We need the fixed body of a 300 mm linear slide, 1,500 a year. Heights run from the machine table, y from the centre plane. End blocks stand 488 mm apart; each takes four M4 at y ±34, z 6.5 and 31, and two 4 mm dowels at y ±34, z 19.

Two hardened steel raceways, 5 × 9.2 mm with 1.5 mm bevels on their inner edges, must sit without play: inner faces at y ±24, centres at z 17.5. A carriage 47.2 mm wide runs between them, down to z 10. Cover walls 1.8 mm thick stand at y ±26.6, with their feet at z 36.3, and get pushed sideways.

The table takes M6 from below or M5 from above: two rows 68 mm apart, five at 100 mm pitch, the last 25 mm from the motor end, plus two 5 mm pins at y −34, 75 and 375 mm from that end. Payload is 490 N; an end impact reaches 5.6 kN. Dry workshop.

The section is the same from end to end, so I extrude it in 6063-T6 and machine only the fits. It is 82 mm wide and 37 mm high. The 49 mm channel has its floor at 8.5 mm, which leaves 1.5 mm under the carriage.

Aluminium is soft enough to roll over steel, so the wall's lips close on the raceways' bevels and no screws are needed. The mounting holes leave 2 mm behind each raceway.

Each mounting hole is 5.4 mm right through, so it passes an M5. That leaves the M6 thread only about 55% of its height, so I make it 15 mm long.

The underside is relieved 0.8 mm over the middle 48 mm and bears only below the walls, where the bolts pull. Grooves 0.7 mm deep in the ledges hold the covers' feet against a push. The end dowel holes are reamed to 3.98 mm, a press fit.

CAD program (build123d, mm):

```python
"""Base. With its lips rolled over the raceways. X runs from the far end, x = 0, to the motor end, x = 488."""

from build123d import *

PITCH = {2: 0.4, 2.5: 0.45, 3: 0.5, 4: 0.7, 5: 0.8, 6: 1, 8: 1.25}  # metric coarse
DOWEL_D = 4
DOWEL_L = 12
DOWEL_GRIP = 0.02
PIN_D = 5  # the user's locating pins, H7
REAM_STOCK, REAM_ROOM = 0.2, 1
LEAD_IN = 0.5
BASE_L, BASE_W, BASE_H = 488, 82, 37
BASE_EDGE = 1
FLUTE_Z0, FLUTE_Z1, FLUTE_DEPTH = 9.5, 23.5, 1  # shallow groove along each side; the band below it is the datum face
CHANNEL_W, FLOOR_Z, CHANNEL_R = 49, 8.5, 1.5
RELIEF_W, RELIEF_H = 48, 0.8  # the underside bears only below the walls
MOUNT_Y, MOUNT_PITCH, MOUNT_COUNT, MOUNT_END = 34, 100, 5, 25
MOUNT_D, MOUNT_MOUTH = 5.4, 0.4  # right through, so that it passes an M5 bolt from above
MOUNT_THREAD = 15  # M6 from below
MOUNT_X = [BASE_L - MOUNT_END - k * MOUNT_PITCH for k in range(MOUNT_COUNT)]
BASE_PINS = [(x, -MOUNT_Y) for x in (MOUNT_X[0] - MOUNT_PITCH / 2, MOUNT_X[-1] + MOUNT_PITCH / 2)]
BASE_PIN_DEPTH = 7
END_SCREWS = [(side * MOUNT_Y, z) for z in (6.5, 31) for side in (-1, 1)]
END_DOWELS = [(side * MOUNT_Y, 19) for side in (-1, 1)]
END_THREAD = 12
ROW_Y = 23.5
ROW_Z = 17.5
ROW_GAP = 1  # between the carriage's 46 mm body and the raceway; its ends, 47.2 mm wide, leave 0.4
RACE_T = 5
RACE_H = 9.2
RACE_EDGE = 1.5
SIDE_W = 55
SIDE_WALL = 1.8
FOOT_W, FOOT_DEPTH = 3 / 32 * 25.4, 0.7  # groove in the ledge that holds the cover's foot against a push
FOOT_Y = (SIDE_W - SIDE_WALL) / 2
MIN, MID, MAX = Align.MIN, Align.CENTER, Align.MAX


def both_sides(half):
    """A section that is symmetric about its vertical axis, from its right half."""
    return half + [(-p[0], *p[1:]) for p in reversed(half)]


def outline(corners):
    """A face from its corners; a third number is that corner's radius."""
    with BuildSketch() as face:
        Polygon(*[p[:2] for p in corners], align=None)
        for u, v, r in (p for p in corners if len(p) > 2):
            fillet(face.vertices().sort_by_distance((u, v, 0))[0], r)
    return face.sketch


def drill(places, way, d, depth, mouth=0):
    """Holes of one size that run along way from their places, with a lead-in at the mouth if asked."""
    with Locations(*[Plane(origin=place, z_dir=way) for place in places]):
        Cylinder(d / 2, depth, align=(MID, MID, MIN), mode=Mode.SUBTRACT)
        if mouth:
            Cone(d / 2 + mouth, d / 2, mouth, align=(MID, MID, MIN), mode=Mode.SUBTRACT)


def tap_drill_depth(size, depth):
    return depth + 3 * PITCH[size]


def tap(places, way, size, depth):
    """Blind tapped holes, with the tap drill's room beyond the thread."""
    drill(places, way, size, depth)
    drill(places, way, size - PITCH[size], tap_drill_depth(size, depth))


def ream(places, way, d, depth, over=0):
    """Blind H7 holes, or so much over, with the pilot drill's room beyond the reamer."""
    drill(places, way, d + over, depth, LEAD_IN)
    drill(places, way, d - REAM_STOCK, depth + REAM_ROOM)


def on_x(x, points):
    return [(x, y, z) for y, z in points]


def on_z(z, points):
    return [(x, y, z) for x, y in points]


PLUS_X, MINUS_X, UP, DOWN = (1, 0, 0), (-1, 0, 0), (0, 0, 1), (0, 0, -1)


def base_section(seat):
    """seat: the upper half of a raceway's seat, from the wall's face outward, about the ball row's height."""
    side, wall = BASE_W / 2, CHANNEL_W / 2
    return both_sides([
        (RELIEF_W / 2 - RELIEF_H, RELIEF_H), (RELIEF_W / 2, 0), (side - LEAD_IN, 0), (side, LEAD_IN),
        (side, FLUTE_Z0), (side - FLUTE_DEPTH, FLUTE_Z0 + FLUTE_DEPTH), (side - FLUTE_DEPTH, FLUTE_Z1 - FLUTE_DEPTH), (side, FLUTE_Z1),
        (side, BASE_H - BASE_EDGE), (side - BASE_EDGE, BASE_H), (wall, BASE_H),
        *[(y, ROW_Z + z) for y, z in seat], *[(y, ROW_Z - z) for y, z in reversed(seat)], (wall, FLOOR_Z, CHANNEL_R)])


def base_body(seat):
    mounts = [(x, side * MOUNT_Y) for x in MOUNT_X for side in (-1, 1)]
    section = outline(base_section(seat))
    with BuildPart() as base:
        extrude(Plane.YZ * section, amount=BASE_L, dir=PLUS_X)
        with Locations((0, -FOOT_Y, BASE_H), (0, FOOT_Y, BASE_H)):
            Box(BASE_L, FOOT_W, FOOT_DEPTH, align=(MIN, MID, MAX), mode=Mode.SUBTRACT)
        drill(on_z(BASE_H, mounts), DOWN, MOUNT_D, BASE_H, MOUNT_MOUTH)
        drill(on_z(0, mounts), UP, 6, MOUNT_THREAD)
        ream(on_z(0, BASE_PINS), UP, PIN_D, BASE_PIN_DEPTH)
        for x, way in ((0, PLUS_X), (BASE_L, MINUS_X)):
            tap(on_x(x, END_SCREWS), way, 4, END_THREAD)
            drill(on_x(x, END_DOWELS), way, DOWEL_D - DOWEL_GRIP, DOWEL_L / 2 + REAM_ROOM, LEAD_IN)  # reamed
    return base.part


wall, face = CHANNEL_W / 2, ROW_Y + ROW_GAP / 2

result = base_body([(wall, RACE_H / 2 - RACE_EDGE + wall - face), (face + RACE_EDGE, RACE_H / 2), (face + RACE_T, RACE_H / 2)])
```
